- Magnetic core of an induction bearing heater. A loose yoke, 45 mm square and 245 mm long, closes the magnetic path across its two upright poles.
- Datum: the core's underside, midway between the poles.
- Pole centres are 200 mm apart. Their insulating collars reach 239 mm up, and the yoke must rest clear above them.
- Each leg carries 310 turns, in series on 380 V, 50 Hz. The bobbins have bores of 47 × 52 mm and stand 45 mm up.
- Clamps grip the bottom front and back with two M8 bolts in 10 mm sleeves, 100 mm to each side and 22.5 mm up.
- Work of 150 N at mid-yoke and a 3.6 kg yoke put (150 + 35)/2 = 93 N on each pole.
- Any gap under the yoke costs current and hums.
- The maker winds transformers but can't pay for shaped press dies. Output: 500 a year.

Voltage and turns set the flux, so they set the iron. At 380/620 = 0.613 V a turn, a 45 × 50 mm limb with a stacking factor of 0.95 runs at 0.613/(4.44 × 50 × 0.00214) = 1.29 T. Beside a rivet hole this rises to about 1.5 T, which leaves little to spare.

The core is built from 0.35 mm electrical steel, which keeps eddy currents small. Straight strips, sheared and punched, need no U-shaped die; they interleave at the corners.

Nine countersunk 6.1 mm holes take flush rivets. They lie on the limbs' centre lines, so next to no flux passes between them to drive a current. Those near the corners lock the laps, and two in each leg stop its sheets fanning out. The 10.5 mm bolt holes sit in the corners, where the iron is widest.

The poles end at 243 mm, 4 mm above the collars. Both faces are ground in one setting, flat within 0.02 mm, for a close seat under the yoke.

CAD program (build123d, mm):

```python
"""U-core."""

from build123d import *

BASE_Z = 68  # the castors' height
TOWER_H = 250
TRAY_T = 2.5  # tray, ribs, lugs and yoke store
FLOOR_Z = BASE_Z + TRAY_T
POLE_X = 100
POLE_W = 45
POLE_D = 50  # thickness of the stack
POLE_PROUD = 5.5
CORE_L = 2 * POLE_X + POLE_W
CORE_LIFT = 10  # above the tray, clear of the nuts
CORE_Z = FLOOR_Z + CORE_LIFT
POLE_Z = BASE_Z + TOWER_H + POLE_PROUD
CORE_H = POLE_Z - CORE_Z
CORE_BOLT_X = (-POLE_X, POLE_X)  # in the corners, where the iron is widest
CORE_HOLE = 10.5
STACK_RIVET = 6
RIVET_PLAY, RIVET_HEAD = 0.1, 2  # on the hole, and the head in diameters
POLE_RIVET_DROP = (20, 110)  # under each pole face; they keep the leg's sheets from fanning out
LAP_RIVET_IN = 15.5  # from the bolt in each corner; they lock the laps before the poles are ground
STANDING = (Align.CENTER, Align.MIN)
SIDES = (-1, 1)
LEG_RIVETS = [*((POLE_X, CORE_H - drop) for drop in POLE_RIVET_DROP), (POLE_X, POLE_W / 2 + LAP_RIVET_IN), (POLE_X - LAP_RIVET_IN, POLE_W / 2)]
POLE_RIVETS = [*((s * x, 0, z) for s in SIDES for x, z in LEG_RIVETS), (0, 0, POLE_W / 2)]  # in line with the flux, so that next to none passes between them


def rivet_mouths(rivets, thick):
    """Both ends of each rivet hole through a stack."""
    return [Pos(x, s * thick / 2, z) * Rot(-s * 90, 0, 0) for x, _, z in rivets for s in SIDES]


def core_stack():
    with BuildPart() as stack:
        with BuildSketch(Plane.XZ):
            Rectangle(CORE_L, CORE_H, align=STANDING)
            with Locations((0, POLE_W)):
                Rectangle(CORE_L - 2 * POLE_W, CORE_H, align=STANDING, mode=Mode.SUBTRACT)
            with Locations(*[(x, POLE_W / 2) for x in CORE_BOLT_X]):
                Circle(CORE_HOLE / 2, mode=Mode.SUBTRACT)
        extrude(amount=POLE_D / 2, both=True)
    return stack.part


with BuildPart() as core:
    add(core_stack())
    with Locations(*rivet_mouths(POLE_RIVETS, POLE_D)):
        CounterSinkHole((STACK_RIVET + RIVET_PLAY) / 2, RIVET_HEAD * STACK_RIVET / 2, counter_sink_angle=90)

result = core.part
```
